Closing the front of a 10 mm air cylinder, this part guides a greased stainless rod of 3.96 mm and holds its seal, a self-retaining 4 x 8 x 5 mm type whose 8.8 mm bead lies 1.6 to 2.8 mm from the front; 2,000 are needed a year. From the aluminium housing's front face, the mouth may be 12.2 mm wide to 1.5 mm deep and 11 mm wide to 8 mm, the honed bore starts at 10 mm, air enters from one side at 17 to 19 mm, and a yoke on the rod comes within 0.3 mm of the face. The piston normally stops 22.5 mm deep, but if its outside stop is missing this part must halt it, under 63 N, before the seal 1.2 mm behind its face reaches the air entry; pressure reaches 8 bar, and the rod brings almost no side load.

One turned piece serves as bearing, seal holder, end closure and emergency stop. Bronze runs well on the greased stainless rod, and 8.6 mm of its length is bored to 4 mm as the bearing.

The flange, 12 mm across and 1.5 mm thick, lies flush, because the yoke leaves no room in front. An M11 x 0.5 thread holds the gland against the piston's 63 N. The fine pitch leaves a 10.5 mm core in the housing, so the O-ring, 10.4 mm across in its groove, passes the thread uncut. A 9.96 mm spigot in the honed bore centres the rod.

Behind it an 8 mm nose leaves a 1 mm gap all round for air. The nose ends at 20.5 mm, past the air entry but 2 mm short of the piston's normal end.

The seal's pocket is open in front, so the seal snaps in after the rod is fitted.  A 1.5 mm slot takes the driver.

The model, in build123d:

```python
"""Gland. The rod seal goes into an open pocket in front of the bearing. The nose keeps the piston's seal off the air entry if the outside stop is missing."""

from math import radians, tan
from build123d import *

RUNNING = 0.04
LEAD_IN = 0.3
BORE = 10
ROD_D = 4
GLAND_L, GLAND_GROOVE, GLAND_SPIGOT_END, GLAND_NOSE_D, GLAND_MOUTH = 20.5, 11, 14, 8, 4.5
GLAND_THREAD = 11
GLAND_THREAD_END = 7
GLAND_SLOT_W = 1.5
GLAND_SLOT_DEPTH = 1
GLAND_FLANGE_D, GLAND_FLANGE_T, GLAND_RELIEF, GLAND_RELIEF_D = 12, 1.5, 1.5, 10.2
SEAL_MOUTH = 8.5
MOUTH_ANGLE = 30
SEAL_PLAY = 0.3
ROD_SEAL_D, ROD_SEAL_L, SNAP_D, SNAP_Z, SNAP_W = 8, 5, 8.8, 1.6, 1.2
SQUEEZED = 0.8
GROOVE_W = 1.4
RING_GROOVE_D = BORE - 2 * SQUEEZED
SUB, LOW = Mode.SUBTRACT, (Align.CENTER, Align.CENTER, Align.MIN)


def turned(*outline):
    """A round piece from its half section, as (diameter, z)."""
    with BuildPart() as piece:
        with BuildSketch(Plane.XZ):
            Polygon(*[(d / 2, z) for d, z in outline], align=None)
        revolve(axis=Axis.Z)
    return piece.part


def nose(d, z):
    return [(d, z - LEAD_IN), (d - 2 * LEAD_IN, z)]


def cut_groove(d, z, width):
    """Takes a ring out of the piece in hand, down to the diameter d."""
    add(turned((d, z), (2 * BORE, z), (2 * BORE, z + width), (d, z + width)), mode=SUB)


GLAND_OUTSIDE = [(GLAND_FLANGE_D, 0), (GLAND_FLANGE_D, GLAND_FLANGE_T), (GLAND_THREAD, GLAND_FLANGE_T), *nose(GLAND_THREAD, GLAND_THREAD_END),
                 (BORE - RUNNING, GLAND_THREAD_END), *nose(BORE - RUNNING, GLAND_SPIGOT_END), (GLAND_NOSE_D, GLAND_SPIGOT_END), *nose(GLAND_NOSE_D, GLAND_L)]

pocket, lead = ROD_SEAL_L + SEAL_PLAY, (SEAL_MOUTH - ROD_SEAL_D) / 2 / tan(radians(MOUTH_ANGLE))
with BuildPart() as gland:
    add(turned((SEAL_MOUTH, 0), *GLAND_OUTSIDE, (GLAND_MOUTH, GLAND_L), (GLAND_MOUTH, GLAND_SPIGOT_END), (ROD_D, GLAND_SPIGOT_END - 0.1),
               (ROD_D, pocket), (ROD_SEAL_D, pocket), (ROD_SEAL_D, lead)))
    cut_groove(GLAND_RELIEF_D, GLAND_FLANGE_T, GLAND_RELIEF)
    cut_groove(RING_GROOVE_D, GLAND_GROOVE, GROOVE_W)
    with Locations((0, 0, SNAP_Z)):
        Cylinder(SNAP_D / 2, SNAP_W, align=LOW, mode=SUB)
    Box(2 * GLAND_FLANGE_D, GLAND_SLOT_W, GLAND_SLOT_DEPTH, align=LOW, mode=SUB)

result = gland.part
```
